In a crossed-roller guide, a pinion on the roller cage rolls between two racks, one on each rail, so that the cage travels half as far as the carriage. y is measured from the rollers' plane into the rail, z up from the rail's top, x from its middle.
- Rail top: flat from y 0.7; screw counterbores begin at y 2.5.
- Pinion: module 0.5, 18 teeth, 20°, 1 mm thick, centred on y 0, axis at z -4. It enters from the -y side and rolls over x ±41.5.
- End clamps: pockets 1.2 mm high, y 0.65 to 2.65, x ±107.5 to ±111.
- Room: up to z 2.5, out to y -1.
- Tooth load: about 0.3 N. A runaway stop puts an estimated 1.7 kN on 8 kg; the 6 g cage sees half that deceleration and loads two racks.
- One part for all four rails: 1200 a year.

With only 0.3 N on the teeth, a moulded rack is strong enough, and 1200 a year carry the mould. Glass-filled PBT shrinks little, which matters for the tooth pitch over 214 mm.

The pinion's pitch radius is 4.5 mm and its axis lies 4 mm below the rail's top. The pitch line is therefore at z 0.5, and the tooth tips are level with the rail. The teeth reach from y -0.5 to 0.8 and so cover the pinion's full thickness. They are open in front, where it enters, and joined at the back by a solid strip that is bonded to the rail and ends at the counterbores.

The pinion uses only the middle 83 mm. The rack runs on to the clamps, where a tongue 1.2 mm high and 3.5 mm long at each end is held down, so the teeth's push can't peel the bond. Both halves are alike, so one shape fits every rail. The height of 2 mm leaves 0.5 mm free above.

The model, in CadQuery:

```python
"""Rack. Bonded along its rail, the teeth reaching over the gap; they are open at one side, where the pinion enters."""

from math import pi, radians, tan
import cadquery as cq

MODULE = 0.5
PRESSURE_ANGLE = 20
BACKLASH = 0.05
RACK_TEETH, RACK_H, RACK_Y = 136, 2, (-0.5, 0.8, 2.5)  # y: open side, shroud, back
TONGUE_L = 3.5
TONGUE_H = 1.2
RACK_END = RACK_TEETH * pi * MODULE / 2

pitch, lean, depth = pi * MODULE, tan(radians(PRESSURE_ANGLE)), 2.25 * MODULE
mouth = pitch / 2 + BACKLASH + 2 * MODULE * lean
root = mouth - 2 * depth * lean

body = cq.Workplane("XY", origin=(0, RACK_Y[0], 0)).box(
    2 * RACK_END, RACK_Y[2] - RACK_Y[0], RACK_H, centered=(True, False, False)
)
tongues = cq.Workplane("XY", origin=(0, RACK_Y[1], 0)).box(
    2 * (RACK_END + TONGUE_L), RACK_Y[2] - RACK_Y[1], TONGUE_H, centered=(True, False, False)
)
gap = (
    cq.Workplane("XZ", origin=(0, RACK_Y[1], 0))
    .polyline([(-mouth / 2, 0), (mouth / 2, 0), (root / 2, depth), (-root / 2, depth)])
    .close()
    .extrude(RACK_Y[1] - RACK_Y[0])
    .val()
)
gaps = (
    cq.Workplane("XY")
    .rarray(pitch, 1, RACK_TEETH + 1, 1)
    .eachpoint(lambda loc: gap.moved(loc))
)

result = body.union(tongues).cut(gaps)
```
